- Flat cover between a drone motor's spoked rotor and its propeller hub. It closes the rotor's air channels on top, so that the air leaves at the rim.
- Centre, the datum: a shaft pilot of 20 mm passes through.
- Four M6 screws on a 40 mm circle clamp hub, cover and rotor together; the propeller's thrust and 38 N m pass through this joint.
- The rotor's top is flat, 192 mm across, with twelve open channels between its spokes.
- A lead cover stands beside the motor, 105.5 mm from the axis and lower than the rotor's top. It must lift straight off past this part.
- Speed up to 2,500 rpm, in either direction, in rain and spray.
- 400 a year, all alike.

This is a flat ring with five holes, so it is laser-cut from 1.21 mm 6061-T6 sheet and needs no further forming. Thin sheet is enough: the spokes support it, and in the middle it is only squeezed between hub and rotor. Metal is needed there, because plastic would creep under the screws and let the propeller loosen.

The diameter is 204 mm. It overhangs the rotor by 6 mm all round, so on an upward-facing motor water drips off outside the air outlets. It also leaves the lead cover 3.5 mm of room to lift off past it. At 2,500 rpm the edge moves at 27 m/s, which puts only about 2 MPa in the sheet.

The 20.5 mm centre hole clears the pilot, and the 6.6 mm screw holes place the disc closely enough for its small mass.

The model, in CadQuery:

```python
"""Motor disc."""

import cadquery as cq

CLEAR = {3: 3.4, 4: 4.5, 5: 5.5, 6: 6.6, 8: 9}  # ISO 273 clearance holes
SHAFT_D = 20
HUB_PCD = 40
DISC_D, DISC_T = 204, 1.21

disc = (
    cq.Workplane("XY")
    .circle(DISC_D / 2)
    .circle((SHAFT_D + 0.5) / 2)
    .extrude(DISC_T)
    .faces(">Z")
    .workplane(origin=(0, 0, DISC_T))
    .polarArray(HUB_PCD / 2, 45, 360, 4)
    .hole(CLEAR[6])
)

result = disc
```
